The final drive of a rubber track is bolted to a 10 mm upright plate. The track's 10.5 kN pull acts 80 mm to one side of the plate and bends it. A closing plate parallel to it, 42 mm inboard, is to make it a box. This part is the box's lower wall.

Positions are from the drive's axis:

- The wall starts 385 mm ahead and runs back to just behind the axis.
- The closing plate ends 110 mm ahead, and is cut to suit this part.
- A roller bolt's head, 26.6 mm across, sits on the plate 247 mm ahead and 120 mm below.
- The drive's bolt heads, also 26.6 mm across, lie on a 95 mm radius; the lowest two are 88 mm below.
- The upright plate's lower edge is 140 mm below.
- Mud and stones from the track.
- 240 a year.

Two sets of bolt heads decide the shape. The roller's head reaches up to 107 mm below the axis, and the drive's lowest heads reach down to 101 mm. A level 8 mm strip doesn't fit in the 6 mm between them.

The strip therefore runs over the roller's bolt, with its underside 100 mm below the axis and about 7 mm clear. It then slopes down and passes under the nearer of the drive's two lowest bolts with about 14 mm clear. Two shallow bends on the press brake do that.

It is 42 mm wide, to fill the space between the two plates, and is welded to both. Behind the closing plate's end it goes on as a plain rib. S235 is enough, since the box's depth carries the bending. At 240 a year, laser cutting and folding need no tool.

CAD program (FreeCAD, mm):

```python
"""Motor keel. x points back and z up; the drive's axis lies at x = 405, z = 195, and y = 0 is the middle of the keel's width."""

import math
import FreeCAD as App
import Part
from FreeCAD import Vector

RIB_T = 8
BEND_R = {2: 2, 3: 3, 4: 4, 5: 5, 6: 8, 8: 13}  # inside radius by thickness
MOTOR_BOX_X = (20, 415)
MOTOR_BOX_DEEP = 42
MOTOR_KEEL = [(MOTOR_BOX_X[0], 95), (230, 95), (310, 72), (MOTOR_BOX_X[1], 72)]  # over the last roller's bolt and under the motor's


def outline(*corners):
    """A closed outline through corners (x, z) or (x, z, radius)."""
    points, edges, ends = [Vector(c[0], 0, c[1]) for c in corners], [], []
    for k, (corner, p) in enumerate(zip(corners, points)):
        r = corner[2] if len(corner) > 2 else 0
        if not r:
            ends.append((p,))
            continue
        back = (points[k - 1] - p).normalize()
        on = (points[(k + 1) % len(points)] - p).normalize()
        half = back.getAngle(on) / 2
        middle = (back + on).normalize()
        ends.append((p + back * (r / math.tan(half)), p + middle * (r / math.sin(half) - r), p + on * (r / math.tan(half))))
    for k, end in enumerate(ends):
        if (end[0] - ends[k - 1][-1]).Length > 1e-6:
            edges.append(Part.LineSegment(ends[k - 1][-1], end[0]).toShape())
        if len(end) == 3:
            edges.append(Part.Arc(*end).toShape())
    return Part.Face(Part.Wire(edges))


def beside(line, t):
    """The line moved by t to its left."""
    ways = [Vector(b[0] - a[0], 0, b[1] - a[1]).normalize() for a, b in zip(line, line[1:])]
    lefts = [Vector(-w.z, 0, w.x) for w in ways]
    moved = [Vector(p[0], 0, p[1]) + (a + b) * (t / (1 + a.dot(b))) for p, a, b in zip(line, [lefts[0], *lefts], [*lefts, lefts[-1]])]
    return [(p.x, p.z) for p in moved]


def folded(line, t):
    """The section of a folded sheet: one face follows the line, the metal lies to its left."""
    r = BEND_R[t]
    left = [(b[0] - a[0]) * (c[1] - b[1]) - (b[1] - a[1]) * (c[0] - b[0]) > 0 for a, b, c in zip(line, line[1:], line[2:])]
    near, far = ([0, *(r + t * (turn == outer) for turn in left), 0] for outer in (True, False))
    return outline(*[(*p, q) for p, q in zip(line, near)], *[(*p, q) for p, q in zip(beside(line, t), far)][::-1])


section = folded(MOTOR_KEEL, RIB_T)
section.translate(Vector(0, -MOTOR_BOX_DEEP / 2, 0))
keel = section.extrude(Vector(0, MOTOR_BOX_DEEP, 0))

result = keel
Part.show(result)
```
